This cap closes an instrument's roof and carries a dosing valve. Datum: the valve's axis and the floor of the roof's round recess.

- The recess has a radius of 41 mm and is 4.5 deep. A tower wall cuts into it, radius 45.2 about x = -76.
- A foam gasket, 53 to 61 mm across, must be pressed to 2 mm.
- Sockets, 6.3 mm wide and 3.5 deep, lie at radius 35, at 80 and 280 degrees. The second is oblong along y.
- Steel posts at x = ±18 have shoulders at z = 2 and 5 mm spigots up to z = 5. Flanged M3 screws go in from above.
- The valve hangs from a flange at z = 21. Below that it is 43.6 mm across down to z = 8, then 26.6. A gutter on it, 10.2 wide, reaches to y = -21.4 and must fix its angle.
- An M50 x 2 ring nut, tightened with 3 N m, covers z = 5.5 upward.

Spilt reagent; 3,000 a year.

Reagent and number point to moulded, glass-filled PP.

The disc is 81.4 mm across and 2 mm thick, with its underside at z = 2, and is cut away 0.3 mm short of the tower. Two hollow pins, 6 mm across and 5 long, reach 3 mm into the sockets and take the nut's torque: 3 N m over 70 mm is 43 N each.

The neck rises 17 mm to the flange at z = 21, with a 44 mm bore. It is moulded with draft, then skimmed and threaded M50 x 2. Its lowest 1.2 mm stay as moulded, with an R1 root, because this PP cracks at notches and the nut hides the step.

The floor inside the neck is 3 mm thick, to end level with the spigots. It has a 27.6 mm hole for the valve and a slot 10.6 mm wide for the gutter, which leaves 0.2 mm each side and so sets the angle. Two flats, 7.3 mm across, seat the screw heads.

CAD program (build123d, mm):

```python
"""Valve cap. z = 0 is the disc's upper face, 4 mm above the floor of the roof's recess; the valve's axis is z."""

import math
from build123d import *

DRAFT = 1
PIN_DRAFT = 0.6
SEAM = 0.3
LEAD_IN = 0.5
RIB_ROOT_R = 0.6
GATE_FLAT = 0.4  # sinks the mark of a gate
PISTON_X, VALVE_X = -38, 38
TOWER_R, TOWER_Z = 47, 14
SHORT_TOP = 121
REBATE_R = 41
CAP_SUNK, CAP_THICK, CAP_FLOOR = 0.5, 2, 3
NECK_D = 50
NECK_BORE = 44
NECK_HIGH = 17
CAP_PIN, CAP_PIN_R, CAP_PIN_ANGLES = (6, 5), 35, (80, 280)  # two pins locate the cap in the roof and take the ring nut's torque
CHUTE_CURB = 1
NECK_ROOT, NECK_FOOT = 1, CHUTE_CURB + 0.2  # the neck's root is rounded under the ring nut, and stays as moulded up to this height
SHORT_CAP_Z = SHORT_TOP - CAP_SUNK
CUP_D = 26.6
GUTTER_Y, GUTTER_R, GUTTER_WALL = (-9, -16.3), 3.5, 1.6
POSTS = [(-18, 0), (18, 0)]
POST_SPIGOT = 5
POST_SEAT = 7.3  # flat for the heads of the cap's screws
UP = (Align.CENTER, Align.CENTER, Align.MIN)
CUT = Mode.SUBTRACT


def lean(high, angle=DRAFT):
    return high * math.tan(math.radians(angle))


def polar(r, angle):
    return (r * math.cos(math.radians(angle)), r * math.sin(math.radians(angle)))


def peg(d, z0, z1, draft=0, mode=Mode.ADD):
    """A round post or hole, d across at z0, that narrows by draft toward z1."""
    radii = [d / 2, d / 2 - lean(abs(z1 - z0), draft)][:: 1 if z1 > z0 else -1]
    with Locations((0, 0, min(z0, z1))):
        if draft:
            Cone(*radii, abs(z1 - z0), align=UP, mode=mode)
        else:
            Cylinder(d / 2, abs(z1 - z0), align=UP, mode=mode)


def plan(xs, ys, corner=0):
    """A rectangle between two x and two y."""
    with BuildSketch() as sketch:
        with Locations((sum(xs) / 2, sum(ys) / 2)):
            Rectangle(abs(xs[1] - xs[0]), abs(ys[1] - ys[0]))
        if corner:
            fillet(sketch.vertices(), corner)
    return sketch.sketch


def obround(a, b, r):
    with BuildSketch() as sketch:
        with Locations(((a[0] + b[0]) / 2, (a[1] + b[1]) / 2)):
            SlotCenterToCenter(math.dist(a, b), 2 * r, rotation=math.degrees(math.atan2(b[1] - a[1], b[0] - a[0])))
    return sketch.sketch


def outline(points, plane=Plane.XY):
    """A polygon; a third number rounds that corner."""
    with BuildSketch(plane) as sketch:
        Polygon(*(p[:2] for p in points), align=None)
        for x, y, radius in (p for p in points if len(p) == 3):
            fillet(sketch.vertices().sort_by_distance((x, y, 0))[0], radius)
    return sketch.sketch


def turned(points, mode=Mode.ADD):
    """Revolves a half section of (radius, z) points about z."""
    revolve(outline(points, Plane.XZ), Axis.Z, mode=mode)


def prism(sketch, z0, z1, draft=0, mode=Mode.ADD):
    """Extrudes a plan from z0 to z1, narrowing by draft."""
    face = sketch.face().moved(Location((0, 0, z0)))
    way = Vector(0, 0, math.copysign(1, z1 - z0))
    extrude(face if face.normal_at().dot(way) > 0 else -face, abs(z1 - z0), dir=way, taper=draft, mode=mode)


def level(part, z):
    """The edges that lie at a height."""
    return part.edges().filter_by(lambda edge: all(abs((edge @ t).Z - z) < 0.001 for t in (0, 0.3, 0.7)))


def roots(part, z, d, *centres):
    """Where round walls, about d across, stand on the face at z."""
    return level(part, z).filter_by(GeomType.CIRCLE).filter_by(lambda edge: abs(edge.radius - d / 2) < 0.6 and any(math.dist(tuple(edge.arc_center)[:2], at) < 0.01 for at in centres or [(0, 0)]))


def tower_r(z):
    return TOWER_R - lean(z - TOWER_Z)


CAP_PINS = [polar(CAP_PIN_R, angle) for angle in CAP_PIN_ANGLES]


def cap_section(hole, draft):
    """The neck has draft as moulded, and none above its foot once it is threaded."""
    r = NECK_D / 2
    foot = [] if draft else [(r + lean(NECK_HIGH - NECK_FOOT), NECK_FOOT), (r, NECK_FOOT)]
    return [(hole / 2, -CAP_THICK), (REBATE_R - SEAM, -CAP_THICK), (REBATE_R - SEAM - 0.1, 0), (r + lean(NECK_HIGH), 0, NECK_ROOT), *foot, (r + lean(1, draft), NECK_HIGH - 1), (r - 1, NECK_HIGH),
            (NECK_BORE / 2, NECK_HIGH), (NECK_BORE / 2 - lean(NECK_HIGH, PIN_DRAFT), CAP_FLOOR - CAP_THICK, NECK_ROOT), (hole / 2 + 0.1, CAP_FLOOR - CAP_THICK)]


def gate_flat(r, z0, z1, angle=90):
    """A flat on a rim, at the back unless angle says otherwise, from the parting face at z0."""
    prism(Rot(0, 0, angle) * plan((r - GATE_FLAT, 2 * r), (-r, r)), z0, z1, -DRAFT, CUT)


def cap_blank(hole, neck_draft):
    """The disc, its neck, and two hollow pins underneath."""
    d, end = CAP_PIN[0], -CAP_THICK - CAP_PIN[1]
    with BuildPart() as part:
        turned(cap_section(hole, neck_draft))
        gate_flat(REBATE_R - SEAM, -CAP_THICK, 0)
        with Locations(*CAP_PINS):
            peg(d, -CAP_THICK, end + LEAD_IN, DRAFT)
            peg(d - 2 * lean(CAP_PIN[1] - LEAD_IN), end + LEAD_IN, end, 45)
            peg(d - 2.4, end, -CAP_THICK, DRAFT, CUT)
        fillet(roots(part, -CAP_THICK, d, *CAP_PINS), RIB_ROOT_R)
    return part.part


CAP_WELL = CAP_FLOOR - CAP_THICK  # the floor inside a neck


def gutter(more=0):
    return obround(*((0, y) for y in GUTTER_Y), GUTTER_R + more)


neck_draft = 0

with BuildPart() as part:
    add(cap_blank(CUP_D + 1, neck_draft))
    prism(gutter(GUTTER_WALL + 0.2), CAP_WELL + NECK_ROOT, -CAP_THICK, DRAFT, CUT)  # keys the valve
    with Locations(*POSTS):
        peg(POST_SEAT, CAP_WELL, CAP_WELL + NECK_ROOT, -DRAFT, CUT)
        peg(POST_SPIGOT + 0.3, CAP_WELL, -CAP_THICK, DRAFT, CUT)
    with Locations((PISTON_X - VALVE_X, 0)):
        peg(2 * (tower_r(SHORT_CAP_Z - CAP_THICK) + SEAM), -CAP_THICK, 0, mode=CUT)

result = part.part
```
